- The head of a floor robot is a moulded shell under a separate hood. This part closes the round hole on top of the hood, and the head is fastened to the frame through it.
- Datum: the outside of the shell's flat crown, on the hole's axis.
- Shell: ABS, 3 mm thick, with a 6 mm hole through the crown on the same axis. Under it lies a 4 mm steel plate that may be tapped.
- Hood: hole about 38.6 mm across; round it a recess 46.5 mm across, whose floor is 16.5 mm above the datum. The hood's top is at 18 mm.
- Load: the robot is lifted by its head; with a jerk, 510 N.
- The head comes off for service, with a driver from above.
- 1,500 a year.

The screws have to clamp the shell's crown to the plate, 18 mm below the surface that people see. A cup does this: its floor lies on the crown, and its rim covers the hole in the hood.

The cup is 36 mm across and has a 2 mm floor with three 4.5 mm holes at 10 mm radius. M4 screws pass floor and crown into the steel plate, and their heads keep nearly 2 mm from the cup's wall. A flange 46 mm across and 1.3 mm thick drops into the recess. It laps the hood by over 3 mm, holds it down and ends just below its top.

Lifting puts 170 N on each screw. Round a 7.6 mm head, the 2 mm floor shears over 48 mm², which makes 3.6 MPa, little for ABS.

The walls taper toward the floor, so a two-plate mould is enough, with its sprue hidden underneath. The sprue's stub, cut shorter than 3 mm, stands in the crown's 6 mm hole, so the floor still lies flat.

The part in CadQuery (millimetres):

```python
"""Top insert."""

import cadquery as cq

CROWN_Z = 519
HOOD_Z = 537
INSERT_D = 46
INSERT_CUP = 36
INSERT_SCREW_R = 10
CLEAR = {3: 3.4, 4: 4.5, 5: 5.5, 8: 9}  # clearance holes; a tapped hole is drawn at its thread's size

seat, r = HOOD_Z - 1.5 - CROWN_Z, INSERT_CUP / 2
cup = (
    cq.Workplane("XZ")
    .polyline([(0, 0), (r - 0.5, 0), (r, seat), (INSERT_D / 2, seat), (INSERT_D / 2 - 0.2, seat + 1.3), (r - 1.8, seat + 1.3), (r - 2.4, 2), (0, 2)])
    .close()
    .revolve(360, (0, 0, 0), (0, 1, 0))
)
cup = cup.edges(cq.selectors.NearestToPointSelector((0, 0, 2))).fillet(0.8)
cup = cup.faces("<Z").edges().fillet(1.5)
cup = cup.faces(">Z").edges(cq.selectors.RadiusNthSelector(0)).fillet(1)

screws = cq.Workplane("XY").polarArray(INSERT_SCREW_R, 90, 360, 3).circle(CLEAR[4] / 2).extrude(3)

result = cup.cut(screws)
```
